- Left half of a toy's see-saw boom, which also guides its telescoping front. The datum is the shoulder axis on the toy's middle plane.
- Shoulder: a 3.2 mm pin; the torso's pad face is 8.95 mm from the middle plane. The boom must swing freely.
- Slide: two steel strips, back to back on the middle plane, each 6.7 x 0.65 mm, guided between about 27 and 44 mm ahead. They must stay where they are pulled, and slide with about 1 N.
- The right half's nose, 6 mm high and 0.6 mm thick, lies against the strips there and needs backing.
- A rivet with a 2.3 mm tail crosses 36 mm ahead.
- The tail rises 46.7 degrees from the rearward line and meets the right half on the middle plane. A 3 mm eyelet joins them 22.7 mm from the axis. A thumb presses there.
- A stop face meets the front lower edge, 4.8 mm from the axis. After 40 degrees of lift another meets the tail's lower edge, 3.4 mm from the axis.
- Load: 5 g, up to 78 mm ahead.
- 200,000 a year; no sharp edges.

Weight at the front tips the toy, so the arm is thin strip: 0.6 mm S355, shaped in a progressive die, tumbled to dull its edges and nickel plated.

The flat side runs 9.3 mm from the middle plane, 0.35 mm off the pad. It steps inward at front and tail to meet the strips and the other half. The 4.8 mm hub radius runs into a tapered lower edge that lies on the stop.

In front, two lips fold over the strips and wrap round the other half's nose. The sleeve is 7.0 mm high and 2.15 mm deep inside, for a stack of 1.9 mm. The lips leave a gap of 4.6 mm, so they overlap the 6 mm nose by 0.7 mm at each edge. Notches behind the lips relieve the bends.

A nose parallel to the strips, with 0.25 mm of play, would not hold them. So the free nose, with its lips, is toed in by 2 degrees from the step, which is 0.67 mm at its end, like the other half's. Fitted, the two are sprung back along the strips and pinch them with about 2 N, and these slide with about 1 N.

At the tail a tab is folded outward by 84 degrees as half of a thumb pad, 7.4 mm long. The holes are 3.3, 2.4 and 3.1 mm for shoulder, splice and eyelet.

The part in CadQuery (millimetres):

```python
"""Sleeve arm. The left arm: its two lips fold over the extension and wrap round the other arm's nose, which they back along its whole length."""

from math import asin, atan2, cos, degrees, hypot, radians, sin, tan
import cadquery as cq

BLOCK_W = 21
BOSS_W = 17.9
SHEET, BEND_R = 0.6, 0.5
CORNER_R = 0.5  # at the ends of the lips
ARM_H, HUB_R = 6.8, 4.8
ARM_PLAY = 0.35  # a side, between arm and pad; the noses' toe-in takes up 0.15 at most, so the boom swings free
ARM_Y = BOSS_W / 2 + ARM_PLAY  # inner face of a side arm
STEP_X, NOSE_X = 25.5, 44.4
TOE_IN = 2  # degrees, when free: the noses pinch the strips with 2 N, so these slide with about 1 N
SLEEVE_X, SLEEVE_H = 27.2, 7
WRAP_GAP = 4.6
SLIDE_PLAY = 0.25  # across the three sheets in the sleeve, under the lips and under the splice rivet's head
RELIEF_W = 0.7  # bend relief behind the lips
SPLICE_X = 36
TAIL_ANGLE, TAIL_STEP, TAIL_L, TAIL_R = 46.7, 16.8, 25.8, 2.5
PAD_FROM, PAD_W, PAD_R, PAD_BEND = 18.4, 3.6, 1.5, 84  # the thumb pad; its width is from the bend's corner
EYELET_AT, EYELET_HOLE = 22.7, 3.1
SHOULDER_D = 3.2  # the shoulder pin
RIVET_D = 2.3
RIVET_PLAY = 0.1
RIVET_HOLE, ARM_HOLE = (d + RIVET_PLAY for d in (RIVET_D, SHOULDER_D))
STRIP_T = 0.65
SLEEVE_W = 2 * STRIP_T + SHEET + SLIDE_PLAY  # inside
OUTER_R = BEND_R + SHEET
ARM_ROOT = (-STEP_X + OUTER_R, -ARM_H / 2)  # where the arm's lower edge starts to deepen toward the hub
ARM_TAPER = degrees(asin(HUB_R / hypot(*ARM_ROOT)) - atan2(-ARM_ROOT[1], -ARM_ROOT[0]))
TAIL_COS, TAIL_SIN = cos(radians(TAIL_ANGLE)), sin(radians(TAIL_ANGLE))
TAIL = cq.Plane(origin=(0, 0, 0), xDir=(TAIL_COS, 0, TAIL_SIN), normal=(-TAIL_SIN, 0, TAIL_COS))  # X along the tail


def polar(radius, angle, about=(0, 0)):
    return about[0] + radius * cos(radians(angle)), about[1] + radius * sin(radians(angle))


def flipped(section):
    """The other half of a symmetric section, running back."""
    return [(r, -z) for r, z in section[::-1]]


def folded(plane, *corners):
    """The section of sheet that is bent along these corners of its middle line."""
    points = [cq.Vector(*corner) for corner in corners]
    ways = [(b - a).normalized() for a, b in zip(points, points[1:])]
    stations = [(points[0], ways[0])]  # the ends of the straight runs
    for point, before, after in zip(points[1:-1], ways, ways[1:]):
        trim = (BEND_R + SHEET / 2) * tan(before.getAngle(after) / 2)
        stations += [(point - before * trim, before), (point + after * trim, after)]
    stations.append((points[-1], ways[-1]))

    half = SHEET / 2
    left = [(p.x - way.y * half, p.y + way.x * half) for p, way in stations]
    right = [(p.x + way.y * half, p.y - way.x * half) for p, way in stations]
    section = cq.Workplane(plane).moveTo(*right[0])
    for face in (left, right[::-1]):
        section = section.lineTo(*face[0]).lineTo(*face[1])
        for bend_end, run_end in zip(face[2::2], face[3::2]):
            section = section.tangentArcPoint(bend_end, relative=False).lineTo(*run_end)
    return section.close()


def nearest_on_tail(*point):
    """Selects the edge that is centred on this point of the tail's frame."""
    return cq.selectors.NearestToPointSelector(TAIL.toWorldCoords(point).toTuple())


leg, web, tail = (-(y + SHEET / 2) for y in (ARM_Y, STRIP_T, 0))
front, rear = SHEET / 2 - STEP_X, TAIL_STEP - SHEET / 2

# the flat of the side arm between its two steps
arm = (
    cq.Workplane("XZ", origin=(0, leg, 0))
    .moveTo(*ARM_ROOT)
    .lineTo(*polar(HUB_R, -90 - ARM_TAPER))
    .threePointArc((HUB_R, 0), polar(HUB_R, 180 - degrees(asin(ARM_H / 2 / HUB_R))))
    .lineTo(ARM_ROOT[0], ARM_H / 2)
    .close()
    .extrude(SHEET / 2, both=True)
)
arm = arm.union(
    cq.Workplane(TAIL).center(0, leg).box(TAIL_STEP - OUTER_R, SHEET, ARM_H, centered=(False, True, True))
)

# the front step, up to the sleeve
arm = arm.union(
    folded(
        cq.Plane.XY(),
        (ARM_ROOT[0] + 1, leg),
        (front, leg),
        (front, web),
        polar(SLEEVE_X + front, 180 - TOE_IN, (front, web)),
    ).extrude(ARM_H / 2, both=True)
)

# the rear step and the tail
arm = arm.union(
    folded(TAIL, (TAIL_STEP - OUTER_R - 1, leg), (rear, leg), (rear, tail), (TAIL_L, tail))
    .extrude(ARM_H / 2, both=True)
    .edges(nearest_on_tail(TAIL_L, tail, -ARM_H / 2))
    .fillet(TAIL_R)
)

# the thumb pad
knee = (tail, ARM_H / 2 + (BEND_R + SHEET / 2) * tan(radians(PAD_BEND / 2)))
rim = polar(PAD_W, 90 + PAD_BEND, knee)
across = cq.Plane(origin=TAIL.toWorldCoords((PAD_FROM, 0, 0)), xDir=(0, 1, 0), normal=TAIL.xDir)
arm = arm.union(
    folded(across, (tail, 0), knee, rim)
    .extrude(TAIL_L - PAD_FROM)
    .edges(nearest_on_tail(PAD_FROM, *rim) + nearest_on_tail(TAIL_L, *rim))
    .fillet(PAD_R)
)

# holes at shoulder and eyelet
arm = arm.cut(
    cq.Workplane("XZ")
    .circle(ARM_HOLE / 2)
    .moveTo(*polar(EYELET_AT, TAIL_ANGLE))
    .circle(EYELET_HOLE / 2)
    .extrude(BLOCK_W, both=True)
)

lip, wrap = SLEEVE_H / 2 + SHEET / 2, SLEEVE_W - STRIP_T + SHEET / 2
upper = [(wrap, WRAP_GAP / 2), (wrap, lip), (web, lip)]
toed = ((front, web, 0), (front, web, 1), -TOE_IN)  # turns the sleeve in about the step's corner

reliefs = (
    cq.Workplane("XZ")
    .pushPoints([(RELIEF_W / 2 - SLEEVE_X, z) for z in (-ARM_H / 2, ARM_H / 2)])
    .slot2D(2 * RELIEF_W, RELIEF_W, 90)
    .extrude(3 * SHEET)
)
sleeve = (
    folded(cq.Plane.YZ(origin=(-NOSE_X, 0, 0)), *upper, *flipped(upper))
    .extrude(NOSE_X - SLEEVE_X)
    .edges("|Y")
    .filter(lambda e: abs(e.Center().z) < WRAP_GAP / 2 + 0.01)
    .fillet(CORNER_R)
    .cut(cq.Workplane("XZ").center(-SPLICE_X, 0).circle(RIVET_HOLE / 2).extrude(3 * SHEET))
)

result = arm.cut(reliefs.rotate(*toed)).union(sleeve.rotate(*toed))
```
